The pinched-off end of a copper pump tube is a thin edge that holds the vacuum of a capacitor, and it needs a cover that takes knocks from hands and tools and stays on for the product's life. The tube stands square on a copper cone; above the cone's surface it has a 6 mm collar up to 2 mm, then a 4.2 mm neck that flattens from 3.5 mm height to an edge 5.9 mm wide and 1 mm thick at 6.5 mm, and the cover may fill a cylinder 10 mm in diameter and 12 mm tall on the tube's axis. The copper reaches 100 °C beside high voltage in air, no pull or pressure acts on the cover, and 3,000 are needed a year.

What needs protecting is a thin copper edge that would leak if it were bent. A soft cover spreads a knock, so I mould the cap in EPDM, which stands 100 °C and the ozone that high voltage can make in air.

The bore is 6.1 mm. It locates on the 6 mm collar with 0.05 mm all round and passes the 5.9 mm pinched edge. At 6.8 mm deep it ends 0.3 mm above that edge, so a cap pushed fully home does not press on the weld. Adhesive fills the space round the flattened neck and holds the cap on, which lets the bore stay plain and strip straight off its core.

Side and top are both 1.2 mm thick, so the rubber cures evenly. That makes the cap 8.5 mm in diameter and 8 mm tall, inside the room given. The outer top edge is rounded to 1 mm.

CAD program (OpenSCAD, mm):

```openscad
// Cap.

$fn = 96;

CAP_D = 8.5;
CAP_H = 8;
CAP_BORE = 6.1;
CAP_TOP = 1.2;
CAP_FILLET = 1;
eps = 0.01;

// A cylinder on the axis, from z0 up to z1.
module rod(d, z0, z1) {
    translate([0, 0, z0])
        cylinder(d = d, h = z1 - z0);
}

// A rod from the ground up to h, its top rim rounded by r.
module round_rod(d, h, r) {
    rotate_extrude()
        polygon(concat(
            [[0, 0], [d / 2, 0]],
            [for (a = [0 : 3.75 : 90]) [d / 2 - r + r * cos(a), h - r + r * sin(a)]],
            [[0, h]]
        ));
}

difference() {
    round_rod(CAP_D, CAP_H, CAP_FILLET);
    rod(CAP_BORE, -eps, CAP_H - CAP_TOP);
}
```
